- The fixed half of a surface grinder's wheel guard. It must hold the pieces of a burst wheel.
- Datum: the spindle's axis at the wheel's back face; x right, y back, z up.
- Wheel: 203 across when new, from y = -12.7 to 0, at 3,450 rpm. At most 150 degrees may be exposed, from at least 15 below the axis.
- Behind the wheel nothing may hang lower than z = -60, to clear the work under a worn wheel.
- Head: a tube 94 across ends at y = 66, with four M5 threads on a circle of 85, at 45 degrees to x and z. A sleeve of 76 stands out of it to y = 34, with a flat on top at y = 50, z = 35, for keying.
- Door: meets this half at y = -30. Its hinge has upright 6 mm pins at x = 121, y = -30, and its eyes lie below z = -12 and above z = 48. An M6 screw closes it at x = -126, z = 40.
- Door switch: its holder needs two M4 threads at x = -120, z = -5.5 and 5.5. Its 4 mm lead goes back along the sleeve's left.
- What creeps into the spindle's front cap drains down at y = 29. 300 a year.

Ductile iron bends before it breaks, and casting gives the hood, hub, hinge eyes and lugs in one piece. The walls are 5 thick; whether they hold a burst wheel has to be tested.

The hood is 224 wide and open below, and clears a new wheel by about 5 at the sides. Its walls end at z = -32. That leaves about 148 degrees exposed, starting 16 below the axis.

A hub carries it, bored 76 to centre on the sleeve. Four M5 bolts go through from inside the hood into the tube. An M8 screw on top seats on its own boss, and its tip stands 1 above the sleeve's flat as a key. The hub flares toward the wheel, but its cone is tilted upward, so the underside stays near z = -50.

Two eyes between z = -12 and 48 hold the hinge pins, with a lug between them that stops the open door. The walls taper from the joint, so the pattern draws. The hub's end, bore and eyes are machined. A slot passes the lead, and a 7 mm hole lets out what drains from the front cap.

The model, in build123d:

```python
"""Wheel guard. Centred on the sleeve and bolted to the head's tube. The top screw seats on its boss; its tip only keys the sleeve, clear of the flat."""

from math import cos, radians, sin, tan
from build123d import *

UP = (0, 0, 1)
DOWN = (0, 0, -1)
LEFT = (-1, 0, 0)
BACK = (0, 1, 0)
FRONT = (0, -1, 0)
SIDES = (-1, 1)
CUT = Mode.SUBTRACT
CLEAR = {3: 3.4, 4: 4.5, 5: 5.5, 6: 6.6, 8: 9, 10: 11, 12: 13.5}
COUNTERBORE = {4: 8, 5: 10, 6: 11, 8: 15, 12: 20}
SINK = {d: d + 0.5 for d in COUNTERBORE}
PIN_PRESS = 0.015
CAST_FILLET = 3
WHEEL_STOCK = 2.5
TUBE_D = 94
TUBE_FRONT = 66
SLEEVE_D, SLEEVE_FRONT = 76, 34
GUARD_SCREW_Y = (SLEEVE_FRONT + TUBE_FRONT) / 2
PEG_FLAT = 35
GUARD_HALF, GUARD_TOP, GUARD_BOTTOM = 112, 115, -32
GUARD_CORNER, GUARD_WALL, GUARD_SKIM = 60, 5, 0.2  # skim: off its top, with the ingate
GUARD_BACK = 22
GUARD_SPLIT = -30
HINGE_X, HINGE_Z, KNUCKLE_D, KNUCKLE_L = 121, (-12, 48), 16, 15
GUARD_HUB, HUB_FLARE, HUB_TILT = 98, 9, 7.5  # the hub's diameter at the tube; its cone is tilted, so that it flares upward and keeps clear of the work
GUARD_CIRCLE, GUARD_GRIP, GUARD_SCREW_L = 85, 38, 20
LATCH_X, LATCH_Z, LATCH_LUG, LUG_HALF = -126, 40, 15, 11
NOZZLE_HOLES = [(GUARD_HALF, 9, z) for z in (-22, -8)]  # M5, for a coolant nozzle or dust hood
SENSOR_LUG, SENSOR_LUG_TIP = 8, -126
HOLDER_X = -120
HOLDER_HOLES = (-5.5, 5.5)
LEAD_Y = 53
LEAD_GROOVE = 5


def aim(at, way, turn=0):
    """A place whose z points along way."""
    return Plane(at, x_dir=(0, 1, 0) if way[0] else (1, 0, 0), z_dir=way).location * Rot(0, 0, turn)


def ring(d, count, start=0):
    return [(d / 2 * cos(radians(start + 360 * k / count)), d / 2 * sin(radians(start + 360 * k / count))) for k in range(count)]


def outline(plane, points):
    """A closed sketch through (u, v) or (u, v, corner radius)."""
    with BuildSketch() as sketch:
        Polygon(*[p[:2] for p in points], align=None)
        for u, v, radius in [p for p in points if len(p) == 3 and p[2]]:
            fillet(sketch.vertices().sort_by_distance((u, v, 0))[0], radius)
    return plane * sketch.face()


def frame(u0, u1, v0, v1, radius=0):
    return [(u0, v0, radius), (u1, v0, radius), (u1, v1, radius), (u0, v1, radius)]


def drafted(z0, z1, points, radius=0, draft=1):
    """A cast body or pocket: its outline lies at z0, it narrows toward z1, and its far edges are rounded."""
    clockwise = sum(a[0] * b[1] - a[1] * b[0] for a, b in zip(points, points[1:] + points[:1])) < 0
    with BuildPart() as body:
        extrude(outline(Plane.XY, points[::-1] if clockwise else points), amount=abs(z1 - z0), taper=draft)
        if radius:
            fillet(body.edges().group_by(Axis.Z)[-1], radius)
    return Pos(0, 0, z0) * (body.part if z1 > z0 else body.part.mirror(Plane.XY))


def drafted_y(y0, y1, points, radius=0, draft=1):
    """The same along Y, with its outline in x, z."""
    return Plane.XZ * drafted(-y0, -y1, points, radius, draft)


def block(x0, x1, y0, y1, z0, z1, mode=Mode.ADD):
    with Locations(((x0 + x1) / 2, (y0 + y1) / 2, (z0 + z1) / 2)):
        Box(abs(x1 - x0), abs(y1 - y0), abs(z1 - z0), mode=mode)


def bosses(places, way, d, length, mode=Mode.ADD):
    with Locations(*[aim(at, way) for at in places]):
        Cylinder(d / 2, length, align=(Align.CENTER, Align.CENTER, Align.MIN), mode=mode)


def holes(places, way, d, depth):
    bosses(places, way, d, depth, CUT)


def counterbored(places, way, d, depth, sink=None):
    holes(places, way, CLEAR[d], depth)
    holes(places, way, COUNTERBORE[d], sink or SINK[d])


def turned(profile, mode=Mode.ADD):
    """Revolves (diameter, z) or (diameter, z, corner radius) about Z."""
    revolve(outline(Plane.XZ, [(p[0] / 2, *p[1:]) for p in profile]), Axis.Z, mode=mode)


GUARD_BOLTS = ring(GUARD_CIRCLE, 4, 45)
CAP_D = SLEEVE_D - 0.5
CAP_GUTTER = (48, -7.5, -2.5)
CAP_DRAIN = (0, CAP_D / 2, sum(CAP_GUTTER[1:]) / 2)


def guard_outline(inset):
    """Inset, it is that of the room, which is open below."""
    half, top, radius, bottom = GUARD_HALF - inset, GUARD_TOP - inset, GUARD_CORNER - inset, GUARD_BOTTOM - 6 * inset
    return [(-half, bottom), (half, bottom), (half, top, radius), (-half, top, radius)]


def guard_room(face):
    return drafted_y(GUARD_SPLIT, face + (GUARD_WALL if face < GUARD_SPLIT else -GUARD_WALL), guard_outline(GUARD_WALL), 4)


def guard_shell(face):
    """One half of the guard, from the split to its face."""
    with BuildPart() as shell:
        add(drafted_y(GUARD_SPLIT, face, guard_outline(0)))
        fillet(shell.edges().filter_by_position(Axis.Y, face - 0.1, face + 0.1).sort_by(Axis.Z)[1:], 8)
        add(guard_room(face), mode=CUT)
    return shell.part


GUARD_EYES = [(HINGE_Z[0], 1), (HINGE_Z[1], -1)]
EYE_ROOT = GUARD_HALF + 0.5
DOOR_STOP_Z, DOOR_STOP_W, DOOR_STOP_TIP = sum(HINGE_Z) / 2, 14, HINGE_X + KNUCKLE_D / 2


def knuckles(eyes, toward):
    """As cast, each with its web to the wall that lies toward +y or -y."""
    for z, way in eyes:
        with Locations(aim((HINGE_X, GUARD_SPLIT, z), (0, 0, way))):
            add(make_turned((0, -4), (KNUCKLE_D, -2), (KNUCKLE_D, KNUCKLE_L - 1), (0, KNUCKLE_L + 1)))
        add(drafted_y(GUARD_SPLIT, GUARD_SPLIT + toward * 7, frame(GUARD_HALF - 2, HINGE_X, z - way * 1.5, z + way * (KNUCKLE_L - 1.5)), draft=2))


def hinge_eyes(eyes, d):
    for z, way in eyes:
        block(EYE_ROOT, HINGE_X + KNUCKLE_D, GUARD_SPLIT - KNUCKLE_D, GUARD_SPLIT + KNUCKLE_D, z, z - 5 * way, CUT)
        holes([(HINGE_X, GUARD_SPLIT, z)], (0, 0, way), d, KNUCKLE_L + 2)


def guard_lug(tip, z, reach, radius):
    """On the left wall, from the split: for the door's screw, or the holder of its interlock."""
    root = GUARD_WALL - 1 - GUARD_HALF
    return drafted_y(GUARD_SPLIT, GUARD_SPLIT + reach, [(tip, z - LUG_HALF, radius), (root, z - LUG_HALF), (root, z + LUG_HALF), (tip, z + LUG_HALF, radius)])


def guard_lugs(toward):
    return [guard_lug(SENSOR_LUG_TIP, 0, toward * SENSOR_LUG, CAST_FILLET), guard_lug(LATCH_X - LUG_HALF, LATCH_Z, toward * LATCH_LUG, LUG_HALF - 1)]


HOLDER_TAPS = [(HOLDER_X, GUARD_SPLIT, z) for z in HOLDER_HOLES]
GUARD_INSIDE, GUARD_SEAT = GUARD_BACK - GUARD_WALL, (0, GUARD_SCREW_Y, PEG_FLAT + 1 + GUARD_SCREW_L)
GUARD_DRAIN, GUARD_DRAIN_D = (0, SLEEVE_FRONT + CAP_DRAIN[2], -GUARD_HUB / 2 - 5), 7  # under the front cap's


def guard_hub():
    """With stock on its end."""
    with BuildPart() as hub:
        with Locations(aim((0, TUBE_FRONT, 0), FRONT) * Rot(-HUB_TILT, 0, -90)):
            Cone(*[GUARD_HUB / 2 + s * TUBE_FRONT * tan(radians(HUB_FLARE)) for s in SIDES], 2 * TUBE_FRONT)
        block(-GUARD_HALF, GUARD_HALF, GUARD_INSIDE, TUBE_FRONT + WHEEL_STOCK, -GUARD_TOP, GUARD_TOP, Mode.INTERSECT)
    return hub.part


def cast_wheel_guard():
    stop = [DOOR_STOP_Z + s * DOOR_STOP_W / 2 for s in SIDES]
    with BuildPart() as blend:  # of the hub into the back wall
        add(guard_hub())
        block(-GUARD_HUB, GUARD_HUB, GUARD_INSIDE + 1, GUARD_BACK, -GUARD_HUB, GUARD_TOP - 35)
        fillet(blend.faces().filter_by(Axis.Y).sort_by(Axis.Y)[-2].inner_wires()[0].edges(), CAST_FILLET)
        split(bisect_by=Plane.XY.offset(GUARD_BOTTOM + 2))
    with BuildPart() as guard:
        add([guard_shell(GUARD_BACK), guard_hub(), blend.part])
        add(drafted_y(GUARD_BACK + 8, GUARD_SCREW_Y + 10, frame(-10, 10, SLEEVE_D / 2, GUARD_SEAT[2] + 2, 3), 2, 1.5))  # boss for the top screw
        fillet(guard.edges(Select.NEW), 2)
        add(guard_lugs(1))
        fillet(guard.edges(Select.NEW).filter_by(lambda e: e.center().Y > GUARD_SPLIT + 1), 2)
        knuckles(GUARD_EYES, 1)
        # the open door stands against this lug
        add([drafted_y(GUARD_SPLIT, GUARD_SPLIT + reach, frame(x, DOOR_STOP_TIP, *stop), draft=2) for x, reach in ((GUARD_HALF - 2, DOOR_STOP_W), (HINGE_X + 2, GUARD_HALF - HINGE_X))])
    return guard.part


def make_turned(*profile):
    with BuildPart() as part:
        turned(profile)
    return part.part


with BuildPart() as guard:
    add(cast_wheel_guard())
    split(bisect_by=Plane.XZ.offset(-TUBE_FRONT))
    split(bisect_by=Plane.XY.offset(GUARD_TOP - GUARD_SKIM), keep=Keep.BOTTOM)
    hinge_eyes(GUARD_EYES, 6 - PIN_PRESS)
    holes([(0, 0, 0)], BACK, SLEEVE_D, TUBE_FRONT)
    counterbored([(x, GUARD_INSIDE, z) for x, z in GUARD_BOLTS], BACK, 5, TUBE_FRONT, TUBE_FRONT - GUARD_GRIP - GUARD_INSIDE)
    holes([GUARD_SEAT], DOWN, 8, GUARD_SCREW_L + 1)
    holes([GUARD_SEAT], UP, COUNTERBORE[8], 5)
    holes([(LATCH_X, GUARD_SPLIT, LATCH_Z)], BACK, 6, LATCH_LUG)
    holes(NOZZLE_HOLES, LEFT, 5, GUARD_WALL + 1)
    holes(HOLDER_TAPS, BACK, 4, SENSOR_LUG)
    holes([GUARD_DRAIN], UP, GUARD_DRAIN_D, GUARD_HUB / 2)
    block(-TUBE_D, 0, LEAD_Y - 3, TUBE_FRONT, -LEAD_GROOVE / 2, LEAD_GROOVE / 2, CUT)  # for the interlock's lead

result = guard.part
```
